A full pail of chain is carried by this handle, one-handed and gloved, with up to 200 N at its middle. It pivots in two 7.4 mm sockets in 2.1 mm walls whose outer faces are 251 mm apart, with 7 mm of free depth behind each wall; every socket is entered from a 10.4 mm hole 7.5 mm nearer the pail's base, through a 6.6 mm throat. Measured from the pivot axis, the lid is 251 mm square with 47.5 mm corner radii and its top is 54 mm up, a hook on it reaches 67 mm up, and the handle must swing down past the lid on either side; 30,000 a year are fitted by hand without tools, for use from -20 to +45 °C.

Fitting by hand means that the legs must spring at least 5 mm outward each, so I choose a thin HDPE strap, 14 x 1.6 mm, injection moulded in its bow and parted along its middle.

Each end thickens to a 16 mm round pad with a 7 mm stud and a 10 mm button. The button passes the entry hole, and the stud snaps through the throat with 0.4 mm of interference. Being round, the button holds at every angle. At 100 N a side the stud bends at about 5.5 MPa.

The legs run straight for 80 mm and then lean in slowly, so they clear the lid's corners. The crown is 213 mm from the pivots, which leaves about 150 mm above the lid for a gloved hand.

The strap alone would cut into the fingers, so the grip reaches 8.5 mm inward from the strap's centre line, to a ridged band. Pockets in its flanks leave 1.3 mm walls, which avoids sink marks.

The model, in FreeCAD:

```python
"""Bail: it turns about x, with the origin midway between the pivots, and its crown is up along +y."""

from math import cos, degrees, radians, sin, tan

import FreeCAD as App
import Part
from FreeCAD import Vector

PAIL_WALL = 1.9
FLANGE_HALF = 125.5
STRAP_W, STRAP_T, BAIL_HALF, LEG, DRAFT = 14, 1.6, 128, 80, 0.7
BOW = [(290, 13), (83, 66)]
PAD_D, PAD_T, PAD_L = 16, 3.4, 10
RIB_W, RIB_H = 5, 0.6
RIB_END, GRIP_END, MARKS = 0.67, 0.76, (0.26, 0.39, 0.54)  # shares of the way from pivot to crown
GRIP_DEPTH, GRIP_R, GRIP_ARC, GRIP_WALL, GRIP_RIB_PITCH = 8.5, 250, 18, 1.3, 26
RIDGES, RIDGE_ARC, RIDGE_R, RIDGE_H = 9, 15, 1.9, 1.2
STUD_D, BUTTON_D, BUTTON_T = 7, 10, 2.5

ORIGIN, X, Z = Vector(0, 0, 0), Vector(1, 0, 0), Vector(0, 0, 1)


def half_bow(out=0):
    """The joints of the strap's centre line from the pivot on +x to the crown, or of a line that far outside it."""
    x, y, turned = BAIL_HALF + out, LEG, 0
    joints = [Vector(x, 0, 0), Vector(x, y, 0)]
    for r, angle in BOW:
        a, b = radians(turned), radians(turned + angle)
        x += (r + out) * (cos(b) - cos(a))
        y += (r + out) * (sin(b) - sin(a))
        turned += angle
        joints.append(Vector(x, y, 0))
    rest = radians(90 - turned)
    return joints + [Vector(0, y + x * tan(rest / 2), 0)]


def path(points):
    """A straight leg between the first two points, then tangent arcs through the others."""
    edges = [Part.LineSegment(points[0], points[1]).toShape()]
    heading = (points[1] - points[0]).normalize()
    for start, end in zip(points[1:], points[2:]):
        chord = (end - start).normalize()
        to_middle = heading + chord
        middle = start + to_middle * ((end - start).Length / 2 / to_middle.dot(chord))
        edges.append(Part.Arc(start, middle, end).toShape())
        heading = chord * (2 * heading.dot(chord)) - heading
    return Part.Wire(edges)


def position_at(wire, share):
    """The point at that share of the wire's length."""
    distance = share * wire.Length
    for edge in wire.Edges:
        if distance <= edge.Length:
            return edge.valueAt(edge.getParameterByLength(distance))
        distance -= edge.Length
    return wire.Edges[-1].valueAt(wire.Edges[-1].LastParameter)


def polygon_face(points):
    return Part.Face(Part.makePolygon(points + points[:1]))


def sweep(profile, wire):
    """Carry a profile, given as (outward, z) from the pivot, along a leg and its arcs."""
    face = polygon_face([Vector(BAIL_HALF + x, 0, z) for x, z in profile])
    leg, *arcs = wire.Edges
    along = Vector(0, leg.Length, 0)
    first, pieces = face.extrude(along), []
    face = face.translated(along)
    for arc in arcs:
        centre, angle = arc.Curve.Center, degrees(arc.Length / arc.Curve.Radius)
        pieces.append(face.revolve(centre, Z, angle))
        face = face.rotated(centre, Z, angle)
    return first.multiFuse(pieces).removeSplitter()


def left_of(start, end, z, height, low, high):
    """The room to the left of a line, inset by low at its bottom and by high at its top."""
    reach = 50
    along = (end - start).normalize()
    left = Vector(-along.y, along.x, 0)
    bottom = start - along * reach + Z * z
    top = bottom + Z * height
    face = polygon_face([bottom + left * low, bottom + left * reach, top + left * reach, top + left * high])
    return face.extrude(end - start + along * (2 * reach))


joints = half_bow()
bow, t, h = path(joints), STRAP_T / 2, STRAP_W / 2
slope = tan(radians(DRAFT))
lean, crown = h * slope, joints[-1].y
band_centre = Vector(0, crown - GRIP_DEPTH - GRIP_R, 0)

# a ridged band on a web, with pockets in its flanks
tip = position_at(bow, GRIP_END)
band_x = GRIP_R * sin(radians(GRIP_ARC / 2))
band_y = band_centre.y + GRIP_R * cos(radians(GRIP_ARC / 2))


def half_grip(z, height, low, high):
    """The grip's plan on +x as a drafted solid, inset by low at its bottom and by high at its top."""
    deep = 20
    under_bow = sweep([(-deep, z), (-low, z), (-high, z + height), (-deep, z + height)], bow)
    above_edge = left_of(Vector(band_x, band_y, 0), tip, z, height, low, high)
    hollow = Part.makeCone(GRIP_R + low, GRIP_R + high, height, band_centre + Z * z)
    return under_bow.common(above_edge).cut(hollow)


ridges = []
for i in range(RIDGES):
    angle = radians(90 - RIDGE_ARC / 2 + i * RIDGE_ARC / (RIDGES - 1))
    centre = band_centre + Vector(cos(angle), sin(angle), 0) * (GRIP_R + RIDGE_R - RIDGE_H)
    ridges.append(Part.makeCone(RIDGE_R, RIDGE_R - lean, h - 0.2, centre))

pockets = half_grip(t, h, GRIP_WALL, GRIP_WALL - lean)
for x in (0, GRIP_RIB_PITCH):
    web_rib = polygon_face([
        Vector(x - t, 0, t),
        Vector(x + t, 0, t),
        Vector(x + t - lean, 0, t + h),
        Vector(x - t + lean, 0, t + h),
    ]).extrude(Vector(0, 2 * crown, 0))
    pockets = pockets.cut(web_rib)

grip = half_grip(0, h - 0.2, 0, (h - 0.2) * slope)
grip = grip.multiFuse([grip.mirror(ORIGIN, X)] + ridges).removeSplitter()
grip = grip.cut(pockets).cut(pockets.mirror(ORIGIN, X))

# the strap's thick, round end
pad_x, pad_r = BAIL_HALF - PAD_T, PAD_D / 2
round_end = Part.Arc(
    Vector(pad_x, -pad_r, 0),
    Vector(pad_x, -pad_r * cos(radians(45)), pad_r * sin(radians(45))),
    Vector(pad_x, 0, pad_r),
).toShape()
straight = Part.makePolygon([
    Vector(pad_x, 0, pad_r),
    Vector(pad_x, PAD_L, pad_r),
    Vector(pad_x, PAD_L + 4, h - 0.5),
    Vector(pad_x, PAD_L + 4, 0),
    Vector(pad_x, -pad_r, 0),
])
pad = Part.Face(Part.Wire([round_end] + straight.Edges)).extrude(Vector(2 * PAD_T, 0, 0))
pad_plan = [
    Vector(BAIL_HALF - PAD_T / 2 + x, y, 0)
    for x, y in [(PAD_T, -PAD_D), (PAD_T, PAD_L), (PAD_T / 2, PAD_L + 4), (0, PAD_L), (0, -PAD_D)]
]
for start, end in zip(pad_plan, pad_plan[1:]):
    pad = pad.common(left_of(start, end, 0, PAD_D, 0, PAD_D * slope))

# its button turns behind the socket's wall
behind = FLANGE_HALF - PAIL_WALL - 0.6
button = Part.makeCone(
    BUTTON_D / 2 - BUTTON_T * tan(radians(20)), BUTTON_D / 2, BUTTON_T, Vector(behind - BUTTON_T, 0, 0), X
)
stud = button.fuse(Part.makeCylinder(STUD_D / 2, BAIL_HALF - behind, Vector(behind, 0, 0), X))

# small ribs across the inside
inside = path(half_bow(-t / 2))
marks = [Part.makeCone(t, t - lean, h - 0.5, position_at(inside, share)) for share in MARKS]

strap = sweep([(-t, 0), (t, 0), (t - lean, h), (lean - t, h)], bow)
rib = sweep(  # low rib along the outside
    [(0, 0), (t + RIB_H, 0), (t + RIB_H - 0.1, RIB_W / 5), (0, RIB_W)],
    path(joints[:3] + [position_at(bow, RIB_END)]),
)
bail = strap.multiFuse([rib, pad] + marks).removeSplitter()
bail = bail.fuse(bail.mirror(ORIGIN, X)).removeSplitter()
bail = bail.fuse(grip).removeSplitter()
bail = bail.fuse(bail.mirror(ORIGIN, Z)).removeSplitter()
bail = bail.multiFuse([stud, stud.mirror(ORIGIN, X)]).removeSplitter()

result = bail
Part.show(result)
```
